A joint's angle is read by a chip on a round board above a magnet in the end of the turning shaft, and this mount holds the board. From the joint axis and the fixed cheek's outer face: the 12 mm shaft nose ends 6 mm up, and the board's underside must lie at 9 mm. The board is 44 mm across with three 3.2 mm holes on a 17.5 mm radius at 90°, 210° and 330°; the cheek has M3 threads on a 30 mm radius at 45°, 135° and 270°. A 52 mm bearing, whose inner ring turns, ends 0.2 mm below the face, and a cover of 68 mm inside diameter stands over everything, with 10 mm pillars on the 30 mm radius at 0° and 180°. Loads are only the board's weight and plugging; twelve a year.

What matters here is one height, the 3 mm between magnet and board. Three posts end 9 mm above the cheek's face and set it directly.

I print the mount in PA12: it insulates the soldered board, doesn't disturb the magnet, and comes out in one piece with its posts. The base is a 3 mm ring, 44 mm across like the board. Its 25 mm bore leaves 6.5 mm all round the turning nose.

The ring lies over the bearing, so I relieve the underside by 0.6 mm out to 52.6 mm diameter. Only the ends of three ears then touch the cheek, and the inner ring turns 0.8 mm below the plastic. The ears reach a radius of 33.5 mm, just inside the cover, and pass between its pillars.

The posts are 6.8 mm thick with 2.3 mm pilot holes, so 2.9 mm tapping screws hold the board without inserts.

The part in CadQuery (millimetres):

```python
"""Sensor mount."""

import math
import cadquery as cq

CLEAR = {3: 3.4, 4: 4.5, 5: 5.5, 6: 6.6, 8: 9, 12: 13}  # clearance holes
BEARING_D = 25
BEARING_OD = 52
CAP_SCREW_R = 30
BOARD_D = 44
BOARD_Z = 9
BOARD_SCREW_R = 17.5
BOARD_ANGLES = (90, 210, 330)
MOUNT_R, MOUNT_T, MOUNT_POST, MOUNT_ANGLES, MOUNT_EAR = CAP_SCREW_R, 3, 7, (45, 135, 270), 7
PILOT = 2.3


def polar(radius, angle):
    return radius * math.cos(math.radians(angle)), radius * math.sin(math.radians(angle))


mount = cq.Workplane("XY").circle(BOARD_D / 2).extrude(MOUNT_T)
for angle in MOUNT_ANGLES:
    ear = (
        cq.Workplane("XY")
        .center(*polar(MOUNT_R - 5, angle))
        .slot2D(10 + MOUNT_EAR, MOUNT_EAR, angle)
        .extrude(MOUNT_T)
    )
    mount = mount.union(ear)
mount = mount.cut(cq.Workplane("XY").circle(BEARING_D / 2).extrude(MOUNT_T))
mount = mount.cut(
    cq.Workplane("XY")
    .pushPoints([polar(MOUNT_R, a) for a in MOUNT_ANGLES])
    .circle(CLEAR[3] / 2)
    .extrude(MOUNT_T)
)

posts = cq.Workplane("XY").pushPoints([polar(BOARD_SCREW_R, a) for a in BOARD_ANGLES])
mount = mount.union(posts.circle(MOUNT_POST / 2 - 0.1).extrude(BOARD_Z))
mount = mount.cut(posts.circle(PILOT / 2).extrude(BOARD_Z))
mount = mount.cut(cq.Workplane("XY").circle(BEARING_OD / 2 + 0.3).extrude(0.6))  # clear of the bearing

result = mount
```
